Between elbow and wrist of a 5 kg collaborative arm we need the hollow link that carries the wrist to one side.

Datum: the elbow's roll axis, z from the elbow's seat.
- Elbow end: a round spigot, 80 mm wide and 20 mm long, on a 92 mm face at z = 0; eight M4 threads evenly round it at z = 10, the first 22.5° from +x.
- Wrist end: a face at z = 255, offset 82 mm to +x. Its spigot has round ends, is 58 mm across y and 38 mm along x, and reaches 17 mm back into the link; six M4 threads lie 8.5 mm from the face: two in each flat side, at y = 7 and -7 mm, and one in the middle of each round end. The wrist part's outside is an oval of 70 x 50 mm. A rubber band will cover joint and screws, with 15 mm on the link.
- The wrist folds back past the link: above z = 200 keep x under 42 mm free.

A 4 mm harness runs inside; a camera cable needs two M4 clip points outside. Worst moment 107 N m. 100 a year.

The link must change from a round to an oval while it moves 82 mm sideways, and stay hollow. That suits a sand casting: A356, milled at both ends, drilled and painted. At 100 a year a pattern and core box pay, a die doesn't.

The body runs smoothly from the 92 mm round to the 70 x 50 mm oval. Most of the sideways step is done by z = 210, where the inner side is 53 mm from the axis and clears the folded wrist. The last 19 mm are straight, so the rubber band lies flat.

Walls are about 4 mm, set by casting rather than strength: with the full 107 N m at the slimmest hollow section, 51 x 70 mm, the stress is 107,000 / 8,650 = 12 MPa.

The sockets are milled 0.06 mm over the spigots and 0.5 mm deeper, so the end faces meet first. All fourteen joint screws are countersunk. Two M4 holes take the cable's clips.

The part in FreeCAD (millimetres):

```python
"""Forearm."""

import math

import FreeCAD as App
import Part
from FreeCAD import Vector

CLEAR = {2.5: 2.9, 3: 3.4, 4: 4.5, 5: 5.5, 6: 6.6, 8: 9, 10: 11}
SINK = 0.3  # countersunk heads lie this far under the face
FOREARM = 495
CAST_WALL = 4
CASE_FLANGE = 8
SLIP = 0.06

MIDDLE_DOWN = 120
WRIST_Z, WRIST_X = 76, 82
WRIST_OVAL = (50, 70)
WRIST_SPIGOT = (38, 58)
WRIST_LONG = 17
WRIST_SCREW_UP = 8.5
WRIST_SCREW = 4
WRIST_SIDE = 7
ROOT_D, ROOT_TOP, ROOT_SPIGOT, ROOT_LONG = 92, 36, 80, 20
FOREARM_START = MIDDLE_DOWN + CASE_FLANGE + ROOT_TOP
FOREARM_END = FOREARM - WRIST_Z - FOREARM_START
FOREARM_ROWS = [(22, 0, ROOT_D, ROOT_D), (62, 8, 80, 82), (110, 33, 66, 72), (165, 63, 57, 70), (210, 79, 51, 70), (FOREARM_END - 19, 82, 50, 70)]
FOREARM_MOUTHS = (ROOT_SPIGOT - 4, (33, 52))


def holes(places, d, z0, z1):
    """Cylinders from z0 down to z1 along the outward direction of each place."""
    return [Part.makeCylinder(d / 2, z0 - z1, at + out * z1, out) for at, out in places]


def sunk(shape, places, m, depth):
    """Clearance holes with countersinks for ISO 10642 heads."""
    shape = shape.cut(holes(places, CLEAR[m], 0, -depth))
    top = 1.12 * m + SINK
    heads = [Part.makeCone(1, top + 1.5, top + 0.5, at + out * (1 - top), out) for at, out in places]
    return shape.cut(heads)


def radial(d, n, z):
    """Places round a barrel, looking outward."""
    places = []
    for k in range(n):
        angle = 2 * math.pi * (k + 0.5) / n
        out = Vector(math.cos(angle), math.sin(angle), 0)
        places.append((out * (d / 2) + Vector(0, 0, z), out))
    return places


def oval(z, x, thick, wide):
    thick = min(thick, wide - 0.01)
    ellipse = Part.Ellipse(Vector(x, wide / 2, z), Vector(x - thick / 2, 0, z), Vector(x, 0, z))
    return Part.Wire([ellipse.toShape()])


CLIP_TILT = math.radians(115.5)
FOREARM_CLIPS = [(Vector(FOREARM_ROWS[2][1] + FOREARM_ROWS[2][2] / 2, 0, FOREARM_ROWS[2][0]), Vector(math.sin(CLIP_TILT), 0, math.cos(CLIP_TILT))),
                 (Vector(FOREARM_ROWS[4][1], -FOREARM_ROWS[4][3] / 2, FOREARM_ROWS[4][0]), Vector(0, -1, 0))]


def lofted(rows, z0, z1):
    """A smooth loft through the rows, run on straight down to z0 and up to z1."""
    first, last = rows[0], rows[-1]
    body = Part.makeLoft([oval(*row) for row in rows], True, False, False, 8)
    foot = Part.Face(oval(z0, *first[1:])).extrude(Vector(0, 0, first[0] - z0))
    head = Part.Face(oval(*last)).extrude(Vector(0, 0, z1 - last[0]))
    return body.fuse(foot).fuse(head)


def thinner(rows):
    return [(z, x, thick - 2.1 * CAST_WALL, wide - 2 * CAST_WALL) for z, x, thick, wide in rows]


def spigot_section(z, play=0):
    r = (WRIST_SPIGOT[0] + play) / 2
    s = (WRIST_SPIGOT[1] - WRIST_SPIGOT[0]) / 2
    x = WRIST_X
    a, b = Vector(x + r, -s, z), Vector(x + r, s, z)
    c, d = Vector(x - r, s, z), Vector(x - r, -s, z)
    return Part.Face(Part.Wire([
        Part.LineSegment(a, b).toShape(),
        Part.Arc(b, Vector(x, s + r, z), c).toShape(),
        Part.LineSegment(c, d).toShape(),
        Part.Arc(d, Vector(x, -s - r, z), a).toShape(),
    ]))


def band_screws(z):
    """Six screws round an oval joint, looking outward."""
    flank = WRIST_OVAL[0] / 2 * math.sqrt(1 - (2 * WRIST_SIDE / WRIST_OVAL[1]) ** 2)
    places = [(Vector(WRIST_X + i * flank, k * WRIST_SIDE, z), Vector(i, 0, 0)) for i in (-1, 1) for k in (-1, 1)]
    places += [(Vector(WRIST_X, k * WRIST_OVAL[1] / 2, z), Vector(0, k, 0)) for k in (-1, 1)]
    return places


def forearm_skin():
    return lofted(FOREARM_ROWS, 0, FOREARM_END)


def forearm_room(past=1):
    first = (ROOT_LONG + 2, 0, FOREARM_MOUTHS[0], FOREARM_MOUTHS[0])
    last = (FOREARM_ROWS[-1][0], WRIST_X, *FOREARM_MOUTHS[1])
    return lofted([first, *thinner(FOREARM_ROWS)[1:-1], last], -past, FOREARM_END + past)


def make_forearm():
    arm = forearm_skin().cut(forearm_room())
    arm = arm.cut(Part.makeCylinder((ROOT_SPIGOT + SLIP) / 2, ROOT_LONG + 0.5))
    deep = WRIST_LONG + 0.5
    arm = arm.cut(spigot_section(FOREARM_END - deep, SLIP).extrude(Vector(0, 0, deep)))
    arm = sunk(arm, radial(ROOT_D, 8, ROOT_LONG / 2), 4, 8)
    arm = sunk(arm, band_screws(FOREARM_END - WRIST_SCREW_UP), WRIST_SCREW, 10)
    return arm.cut(holes(FOREARM_CLIPS, 4, 1, -CAST_WALL - 2))


result = make_forearm()
Part.show(result)
```
